Each robot has two small belt-drive motors that must be mounted so that their belts can be tensioned; that makes 4,000 mounts a year. The motor is 40 mm square, with a 30 mm spigot 2.5 mm high and four 4.5 mm holes on a 46 mm circle, through a flange 5 mm thick. It passes through a 46 × 43 mm opening in an aluminium casting. Its sockets stand out to 29 mm from its axis on one side, along the casting, and pass through a notch in the opening's edge, 14 mm wide and out to 36 mm from the axis, which runs between the two threads on that side. From the motor's nominal axis, M4 threads lie at ±29 mm along the casting and ±13 mm across, on two flat pads. The belt pulls nearly along the casting, with up to 110 N beyond its preload, and needs 1.5 mm of adjustment each way. Its edge runs at least 11.5 mm above the pads. The room is dry and closed.

This is a flat part with holes, so it's laser cut from 4.76 mm mild steel, tapped in a jig and zinc plated. No bend or machined face is needed.

At 72 × 41 mm the plate bridges the opening and rests on the two pads. Four slots, 7.8 × 4.8 mm, run along the casting and let an M4 screw move 1.9 mm each way. The motor moves with the plate and still clears the opening.

The motor's own screws come from its side, so the plate carries their threads, and motor and plate go in as one unit. The thickness gives nearly seven turns of M4 and still leaves 6.7 mm under the belt for screw heads. A 30.3 mm hole locates the spigot.

The model, in FreeCAD:

```python
"""Wrist motor plate."""

import math

import FreeCAD as App
import Part
from FreeCAD import Vector


def polar(radius, angle):
    return radius * math.cos(math.radians(angle)), radius * math.sin(math.radians(angle))


def ring(d, count, start=0.0):
    return [polar(d / 2, start + 360 * k / count) for k in range(count)]


def grid(width, height):
    return [(a * width / 2, b * height / 2) for a, b in ((-1, -1), (1, -1), (1, 1), (-1, 1))]


def post(x, y, d, height):
    return Part.makeCylinder(d / 2, height, Vector(x, y, 0))


def slot(x, y, width, height, depth):
    """A cutter with full round ends, lying along x."""
    r = height / 2
    run = width / 2 - r
    a, b = Vector(x - run, y - r, 0), Vector(x + run, y - r, 0)
    c, d = Vector(x + run, y + r, 0), Vector(x - run, y + r, 0)
    outline = Part.Wire([
        Part.LineSegment(a, b).toShape(),
        Part.Arc(b, Vector(x + width / 2, y, 0), c).toShape(),
        Part.LineSegment(c, d).toShape(),
        Part.Arc(d, Vector(x - width / 2, y, 0), a).toShape(),
    ])
    return Part.Face(outline).extrude(Vector(0, 0, depth))


SERVO_150W_SPIGOT = 30
SERVO_150W_CIRCLE = 46
PLATE = 4.76
WRIST_MOTOR_SLOTS = (58, 26)

width, height, radius = 72, 41, 7
thickness = PLATE

piece = Part.makeBox(width, height, thickness, Vector(-width / 2, -height / 2, 0))
corners = [e for e in piece.Edges if e.BoundBox.ZLength > thickness / 2]
piece = piece.makeFillet(radius, corners)

holes = [post(0, 0, SERVO_150W_SPIGOT + 0.3, thickness)]
windows = [slot(x, y, 7.8, 4.8, thickness) for x, y in grid(*WRIST_MOTOR_SLOTS)]
motor_screws = [post(x, y, 4, thickness) for x, y in ring(SERVO_150W_CIRCLE, 4, 45)]

result = piece.cut(holes + windows + motor_screws)
Part.show(result)
```
